- Rides on a motor-driven carriage and works one safety limit switch at each end of its travel.
- Datum: a point on the carriage's flat top, above the drive screw. The top reaches 20 mm toward the motor, 24 mm away from it, and 38 mm to the side.
- Fixing points: two M4 threads, 14 and 30 mm to the side.
- At the motor end, the lever must be met 39.1 mm toward the motor and 14.8 mm to the side. At the other end, 29.1 mm away from the motor and 37.2 mm to the side.
- These points push each lever 2 mm. The switch opens at 1.5 mm, and the lever bottoms at 2.7 mm.
- Each lever spans from 1 mm below the carriage top to 3.3 mm above it.
- Load: the lever's spring only. Buffers stop the carriage: they touch at these points, and give 0.2 mm when the motor stalls.
- 300 a year, indoors, near a greased screw.

Both levers stand at the height of the carriage top, so a flat plate lying on that top meets them without a bend. At 2 mm thick it sits well within the levers' height, and it is stiff enough for a switch spring on a finger that overhangs the carriage by 19 mm.

The body is 16 x 38 mm and takes both screws. Two fingers, 6 mm wide with round ends, reach 39.1 mm one way and 29.1 mm the other, each in line with its own lever.

The lengths matter most, because the switch leaves only 0.5 mm on either side: 2 - 1.5 mm before the buffers touch, and 2.7 - 2 - 0.2 mm once they have given way. Laser cutting holds them, but the 4.5 mm holes are too wide. They let the plate shift by 0.25 mm at each screw, and if it twists, the finger 7.2 mm beyond the outer screw moves 0.25 + 7.2 x 0.5 / 16 = 0.48 mm. That leaves 0.02 mm for all other errors, so the switch could open too late or its lever bottom. Both holes must be cut to 4.3 mm before the plate is made: the finger then moves by 0.15 + 7.2 x 0.3 / 16 = 0.29 mm at most, and 0.21 mm is left. DC01 sheet is cheap and cuts cleanly, and zinc keeps it from rusting.

The part in build123d (millimetres):

```python
"""Striker."""

from build123d import *

STROKE = (-243, 169)
PLATE_T = 18
PLATE_TOP = 18
HEAD_S, TAIL_S = -301, 217  # outer faces of the end plates
SWITCH_Y, STRIKER_T, STRIKER_SCREWS_Y = 26, 2, (14, 30)
SWITCH_TRIP = 2  # lever travel of a final limit at the stroke's end; it opens at 1.5 and has 2.7


def point(place, x=0, y=0, z=0):
    return (place * Pos(x, y, z)).position


def folded(flat, t, *runs):
    """A flat blank of thickness t. The runs are for bends; the striker has none, so it is only extruded."""
    reach = 2000

    def between(faces, a, b):
        window = Face.make_rect(b - a, reach, Plane(((a + b) / 2, 0, 0)))
        return [piece for face in faces for piece in (face.intersect(window) or Compound([])).faces()]

    base, solids = flat.faces(), []
    for fold, heading in runs:
        place = Rot(0, 0, heading)
        faces = [place.inverse() * face for face in base]
        base = [place * face for face in between(faces, -reach, fold.bends[0][0])]
        for (start, allowance, angle, r, _), stop in zip(fold.bends, [b[0] for b in fold.bends[1:]] + [reach]):
            centre = (start, 0, t + r if angle > 0 else -r)
            for box in (face.bounding_box() for face in between(faces, start + 0.01, start + allowance - 0.01)):
                section = Face.make_rect(box.size.Y, t, Plane((start, box.center().Y, t / 2), x_dir=(0, 1, 0), z_dir=(1, 0, 0)))
                solids.append(place * Solid.revolve(section, abs(angle), Axis(centre, (0, -angle, 0))))
            place = place * Pos(centre) * Rot(0, -angle, 0) * Pos(-start - allowance, 0, -centre[2])
            solids += [place * Solid.extrude(face, (0, 0, t)) for face in between(faces, start + allowance, stop)]
    first, *rest = [Solid.extrude(face, (0, 0, t)) for face in base] + solids
    return first.fuse(*rest, tol=1e-4).clean() if rest else first


SW_H = 15.9  # body height
SW_HINGE = -11.5  # lever's hinge along the body, from its middle
SW_TILT = 6.89  # lever's slope when free
SW_LEVER = 26  # lever's length from its hinge to its tip or to the roller's axis
HEAD_MIDDLE, TAIL_MIDDLE = HEAD_S + PLATE_T / 2, TAIL_S - PLATE_T / 2


def switch_seat(middle):
    """A final limit switch on top of an end plate, with its lever toward the carriage."""
    return Pos(middle, SWITCH_Y, PLATE_TOP) * Rot(0, 0, 90 if middle > 0 else -90)


def striker_finger(middle, end):
    """Tip of the finger that meets a final limit's lever at one end of the stroke."""
    tip = point(switch_seat(middle) * Pos(SW_HINGE, SW_H / 2 + 0.25) * Rot(0, 0, SW_TILT), SW_LEVER - 3, 0.9)
    return tip.X - end + (SWITCH_TRIP if middle > 0 else -SWITCH_TRIP), tip.Y


def flat_striker():
    with BuildSketch() as flat:
        with Locations((0, SWITCH_Y - 1)):
            RectangleRounded(16, 38, 2)
        for middle, end in zip((HEAD_MIDDLE, TAIL_MIDDLE), STROKE):
            x, y = striker_finger(middle, end)
            with Locations((x / 2, y)):
                SlotOverall(abs(x), 6)
        with Locations(*[(0, y) for y in STRIKER_SCREWS_Y]):
            Circle(4.5 / 2, mode=Mode.SUBTRACT)
    return flat.sketch, STRIKER_T


blank = flat_striker()

with BuildPart() as piece:
    add(folded(*blank))

result = piece.part
```
